- The face that touches the tyre in a robot's gripper. It must hold by friction and leave no mark.
- It sits on a flat metal pad, 40 x 160 mm, with corners of radius 8.
- Datum: the pad's centre. Two M6 screws lie sunk in the pad at 30 and 70 mm above it, in counterbores 11 mm across. They must stay reachable with the rubber in place.
- Pressing force 402 N; a friction of 0.6 is counted on.
- In a sudden stop the tyre drags on each face with about 170 N.
- Dust, tyre release agents and thousands of grips a week; it will be replaced as it wears.
- 800 a year.

The grip depends on a soft, even face, so this is a plain sheet of NBR, 5 mm thick. That is enough to follow a tread's ribs and to wear for a while before the metal comes near.

It is 38 x 158 mm, 1 mm inside the pad's edge all round, so that nothing catches the edge and peels it. The corners follow at radius 7.

Glue holds it. The drag of 170 N over about 5,700 mm² is only 0.03 MPa, so the bond is lightly loaded, and no fastener stands proud of the pad.

Two 12 mm holes lie over the 11 mm counterbores. The pad can be unscrewed and changed with its rubber on, and the old face replaced on the bench. A steel-rule die cuts the outline and both holes in one stroke.

The part in FreeCAD (millimetres):

```python
"""Pad rubber. The origin lies midway between the two screws, 50 mm above the pad's centre, on the glued face; z points to the tyre."""

import FreeCAD as App
import Part
from FreeCAD import Vector

PAD, PAD_R, PAD_LOW, PAD_BOLTS, PAD_RUBBER = (40, 160, 10), 8, 50, [(0, -20), (0, 20)], 5  # its middle lies PAD_LOW under its bolts

PAD_RUBBER_INSET, PAD_RUBBER_HOLE = 1, 12
w, h = PAD[0] - 2 * PAD_RUBBER_INSET, PAD[1] - 2 * PAD_RUBBER_INSET
t = PAD_RUBBER

sheet = Part.makeBox(w, h, t, Vector(-w / 2, -PAD_LOW - h / 2, 0))
corners = [e for e in sheet.Edges if abs(e.CenterOfMass.z - t / 2) < 1e-6]
sheet = sheet.makeFillet(PAD_R - PAD_RUBBER_INSET, corners)

for x, y in PAD_BOLTS:
    sheet = sheet.cut(Part.makeCylinder(PAD_RUBBER_HOLE / 2, t + 2, Vector(x, y, -1)))

result = sheet
Part.show(result)
```
